On a robot cabinet, the flat deck between the arm's foot and the operator's console invites people to put things down in the arm's way, and the foot's two front bolts lie open there; a cover should prevent both. From the arm's axis, the foot's front edge is at 145 mm, but its corners are rounded: 120 mm to either side the foot ends at 126 mm, and the seal round it at 135 mm. At 107 mm above the deck the arm's base has a radius of 115 mm; the console's back stands at 655 mm at deck level and leans in to about 600 mm at that height. In front of it a foam strip, 14 mm high, stands on the deck from 646.5 mm on, and 268 mm to the far side the heads of the deck's own screws stand 2.2 mm high. Two M5 nuts are set in the deck at 220 and 560 mm, 135 mm to the far side, and the cover must come off without moving arm or console. One per cabinet, 40 a year.

Sloping sides leave only a narrow top on which things could lie, so the section is a trapezium: 240 mm wide at the deck, 120 mm on top and about 107 mm high. It is one 2 mm steel sheet, laser-cut and folded three times, then powder-coated.

The ends follow their neighbours. The top has a round notch of 125 mm radius for the arm's base. Its centre lies 6 mm behind the arm's axis, so 4 mm is left in front of the base. The play in the screw holes of deck and hood (0.75 and 0.25 mm) can take 1 mm of that, and 3 mm remains for the scatter of the cast base. With a radius of 122 mm the play alone could use up the whole gap, and the hood might foul the arm. At the other end the flanks slope from 630 mm at the deck to 580 mm on top, as the console's back leans over them.

The console leans over the hood and keeps it from being simply lifted out. It is lifted by 3 mm, slid 15 mm toward the console and drawn off sideways. Only the far side has a flange, 26 mm wide, with two 5.5 mm screw holes; the near flank just stands on the deck on its edge. Two screws then free the way to the foot's front bolts.

CAD program (OpenSCAD, mm):

```openscad
// Deck hood. x runs from the arm's axis toward the console, y to the far side, and z up from the floor; the deck's top is at DECK_Z.

$fn = 96;
eps = 0.01;

CLEAR_5 = 5.5;
SHEET = 2;
BEND_R = 2;
DECK_Z = 940;
HOOD_TOP_W = 120;
HOOD_FOOT_W = 240;
HOOD_H = 106;
HOOD_START = 138;
HOOD_NOSE = 105;
HOOD_NOTCH_R = 125;
HOOD_END = 580;
HOOD_FOOT_END = 630;
HOOD_FLANGE = 26;  // on its far side
HOOD_SCREW_X = [220, 560];
SIDES = [1, -1];

// One skin of a folded sheet: side 1 lies to the left of the path, -1 to the right.
function skin(path, thickness, radius, side) = [
    for (i = [0 : len(path) - 1])
        let (
            last = len(path) - 1,
            j = max(i, 1),
            k = min(i, last - 1),
            a = (path[j] - path[j - 1]) / norm(path[j] - path[j - 1]),
            b = (path[k + 1] - path[k]) / norm(path[k + 1] - path[k]),
            bent = i > 0 && i < last,
            turn = bent ? atan2(cross(a, b), a * b) : 0,
            middle_r = sign(turn) * (radius + thickness / 2),
            centre = path[i] + [-a.y - b.y, a.x + b.x] / (1 + a * b) * middle_r,
            steps = bent ? 16 : 1
        )
        for (step = [(bent ? 0 : 1) : steps])
            let (angle = atan2(a.y, a.x) + 90 + turn * step / steps)
            centre + (side * thickness / 2 - middle_r) * [cos(angle), sin(angle)]
];

// The section of a sheet whose middle follows path, bent with that inside radius.
module folded(path, thickness, radius) {
    left = skin(path, thickness, radius, 1);
    right = skin(path, thickness, radius, -1);
    polygon(concat(left, [for (i = [len(right) - 1 : -1 : 0]) right[i]]));
}

HOOD_SCREWS = [for (x = HOOD_SCREW_X) [x, (HOOD_FOOT_W + HOOD_FLANGE) / 2 + BEND_R]];
HOOD_LEAN = atan2((HOOD_FOOT_W - HOOD_TOP_W) / 2, HOOD_H);
HOOD_FOOT_Z = DECK_Z + SHEET / 2 * sin(HOOD_LEAN);
HOOD_FLANGE_Z = DECK_Z + SHEET / 2;
HOOD_PATH = [
    [-HOOD_FOOT_W / 2, HOOD_FOOT_Z],
    [-HOOD_TOP_W / 2, HOOD_FOOT_Z + HOOD_H],
    [HOOD_TOP_W / 2, HOOD_FOOT_Z + HOOD_H],
    [HOOD_FOOT_W / 2 - (HOOD_FLANGE_Z - HOOD_FOOT_Z) * tan(HOOD_LEAN), HOOD_FLANGE_Z],
    [HOOD_FOOT_W / 2 + HOOD_FLANGE, HOOD_FLANGE_Z]
];  // YZ

flank = HOOD_H / cos(HOOD_LEAN);
hem = 8;

difference() {
    translate([HOOD_NOSE, 0, 0])
        rotate([90, 0, 90])
            linear_extrude(HOOD_FOOT_END - HOOD_NOSE)
                folded(HOOD_PATH, SHEET, BEND_R);

    translate([HOOD_END, -HOOD_FOOT_W / 2, HOOD_FOOT_Z + HOOD_H - 5])
        cube([100, HOOD_FOOT_W, 10]);

    translate([HOOD_START - 100, -HOOD_FOOT_W, DECK_Z - hem / 2])
        cube([100, 2 * HOOD_FOOT_W, hem]);

    // the flanks follow the arm's foot at one end and the console at the other
    for (side = SIDES)
        translate([0, side * HOOD_FOOT_W / 2, HOOD_FOOT_Z])
            rotate([90 + side * HOOD_LEAN, 0, 0])
                linear_extrude(2 * SHEET, center = true) {
                    polygon([
                        [HOOD_NOSE - eps, 0], [HOOD_START, 0], [HOOD_START, hem],
                        [HOOD_NOSE, flank - 10], [HOOD_NOSE - eps, flank - 10]
                    ]);
                    polygon([
                        [HOOD_FOOT_END, hem], [HOOD_FOOT_END + eps, hem], [HOOD_FOOT_END + eps, flank],
                        [HOOD_END, flank], [HOOD_END, flank - 10]
                    ]);
                }

    translate([-6, 0, HOOD_FOOT_Z + HOOD_H - SHEET])
        cylinder(r = HOOD_NOTCH_R, h = 2 * SHEET, $fn = 360);

    for (point = HOOD_SCREWS)
        translate([point.x, point.y, DECK_Z - eps])
            cylinder(d = CLEAR_5, h = SHEET + 2 * eps);
}
```
